Under the chamber of our parts washer is a service bay, and its back needs a cover that comes off for wiring. Heights count from the bay's lower edge, x from the machine's middle, positive to the right as seen from the front.

The cover lies on two steel corner angles that reach inward to x = ±304. They hold M4 nuts at x = ±315, heights 19 and 222. The cabinet's back wall begins at height 243 and stands 1 mm proud of the angles. Washers of the cabinet's bolts, 16 mm across, sit at x = ±350, height 229, and must stay reachable.

Three cables pass through: the 8.4 mm mains cord and two 5 mm leads. Their glands on the electrics box inside face the cover at x = 245, heights 107.5, 139.5 and 171.5. Each cable gets a rubber grommet made for a 14 mm hole.

The mains terminals have their own enclosure, so this part only takes knocks and splashes. Make 3,000 a year.

Nothing rests on this cover, so it stays a flat sheet of DC01, cut by laser and powder coated, with no folds. At 1 mm thick it lies flush with the cabinet's back wall.

It is 646 mm wide. That laps each angle by 19 mm and stops 19 mm short of the cabinet's bolt washers, so the cover comes off without touching those bolts. Its height of 242 mm leaves a 1 mm gap under the cabinet.

Four 4.5 mm holes take M4 screws, with 0.5 mm of play for the position of the nuts. The three 14 mm holes for the grommets are in a separate plate, and lie straight behind the box's glands. The cables therefore needn't bend sideways in the short space between box and cover. The corners are rounded to 2 mm.

Closed 14 mm holes in the cover itself would keep it on the three cables: the mains cord ends in a moulded plug 39.5 mm across, and the two leads run on to the fan and the lamp. The three holes are therefore in a plate of their own, 70 mm wide and 162 mm high, screwed over an opening 40 mm wide that runs from height 90 to the cover's top edge. Once the plate's four screws and the cover's four are out, the plate stays on the cables, and the cover drops away below them.

The plate is cut from the same 1 mm sheet and coated alike. It lies on the cover's outside, so it stands 1 mm proud, and laps the opening by 15 mm at each side and 10 mm below. Its M4 screws go into four nuts pressed into the cover. The program draws the plate too, as `cable_plate`; its result is the cover alone.

CAD program (build123d, mm):

```python
"""Rear cover."""

from build123d import *

SKIN = 1.0  # cabinet, door, covers, tank
FRAME_SHEET = 1.5  # supports, cabinet front, tray, grate, tank ends
CLEAR = {3: 3.4, 4: 4.5, 5: 5.5, 6: 6.6, 8: 9, 10: 11, 12: 13.5}  # holes for screws
CLINCH_HOLE = {4: 5.4, 5: 6.4}  # holes for pressed-in nuts
GROMMET = (14, 9)
WIDTH = 770
FLOOR_Z = 903
SKIRT_Z = 660
COVER_IN, COVER_SCREW_IN, COVER_SCREW_Z = 62, 70, (679, 882)
FRAME_TUBE = 25
SKIRT_H = FLOOR_Z - SKIRT_Z
RAIL_H = 20
LEG_TOP = SKIRT_Z + 2
FRAME_Z = LEG_TOP + RAIL_H + FRAME_TUBE / 2
DECK_Z = FRAME_Z + FRAME_TUBE / 2
BOX_X = 215
BOX_H = 150
BOX_Z = DECK_Z + FRAME_SHEET + BOX_H / 2
BOX_GLANDS = (-48, -16, 16, 48)
BOX_GLAND_OUT = 30
REAR_GROMMET_X = BOX_X + BOX_GLAND_OUT
OPENING_W, OPENING_FOOT = 40, 90  # open at the top, so that the cover drops past its cables
CABLE_PLATE, CABLE_SCREWS = (70, 162), (55, 122)  # width and height; its screws apart
X, Y, Z = Vector(1, 0, 0), Vector(0, 1, 0), Vector(0, 0, 1)
SIDES = (-1, 1)


def oblong(x0, y0, x1, y1):
    return [(x0, y0), (x1, y0), (x1, y1), (x0, y1)]


def plate(face, outline, t, radius=0, mode=Mode.ADD):
    """A flat of thickness t on a plane, with rounded corners if a radius is given."""
    with BuildSketch(face) as flat:
        with BuildLine():
            Polyline(*outline, close=True)
        make_face()
        if radius:
            fillet(flat.vertices(), radius)
    extrude(flat.sketch, amount=t, dir=face.z_dir, mode=mode)


def at(point, z_dir=Z, x_dir=None):
    """A place: its origin, and where its own z and x point."""
    return Plane(point, x_dir or (Y if abs(Vector(z_dir).X) > 0.9 else X), z_dir).location


def holes(points, d, along=Z, length=12):
    """Holes through a wall, each centred on its point."""
    with Locations(*[at(p, along) for p in points]):
        Cylinder(d / 2, length, mode=Mode.SUBTRACT)


span, top = WIDTH, SKIRT_H - 1
edge = span / 2 - COVER_IN
left, right = [REAR_GROMMET_X + s * OPENING_W / 2 for s in SIDES]
grommets = [(REAR_GROMMET_X, BOX_Z + z - SKIRT_Z) for z in BOX_GLANDS[1:]]
(plate_w, plate_h), (across, up) = CABLE_PLATE, CABLE_SCREWS
plate_screws = [(REAR_GROMMET_X + i * across / 2, top - plate_h / 2 + j * up / 2) for i in SIDES for j in SIDES]

with BuildPart() as cover:
    plate(Plane.XY, [(-edge, 0), (edge, 0), (edge, top), (right, top), (right, OPENING_FOOT), (left, OPENING_FOOT), (left, top), (-edge, top)], SKIN, radius=2)
    holes([(s * (span / 2 - COVER_SCREW_IN), z - SKIRT_Z) for s in SIDES for z in COVER_SCREW_Z], CLEAR[4])
    holes(plate_screws, CLINCH_HOLE[4])

with BuildPart() as cable_plate:  # a piece of its own, on the cover's outside; it stays on the cables
    plate(Plane.XY.offset(-SKIN), oblong(REAR_GROMMET_X - plate_w / 2, top - plate_h, REAR_GROMMET_X + plate_w / 2, top), SKIN, radius=2)
    holes(plate_screws, CLEAR[4])
    holes(grommets, GROMMET[0])

result = cover.part
```
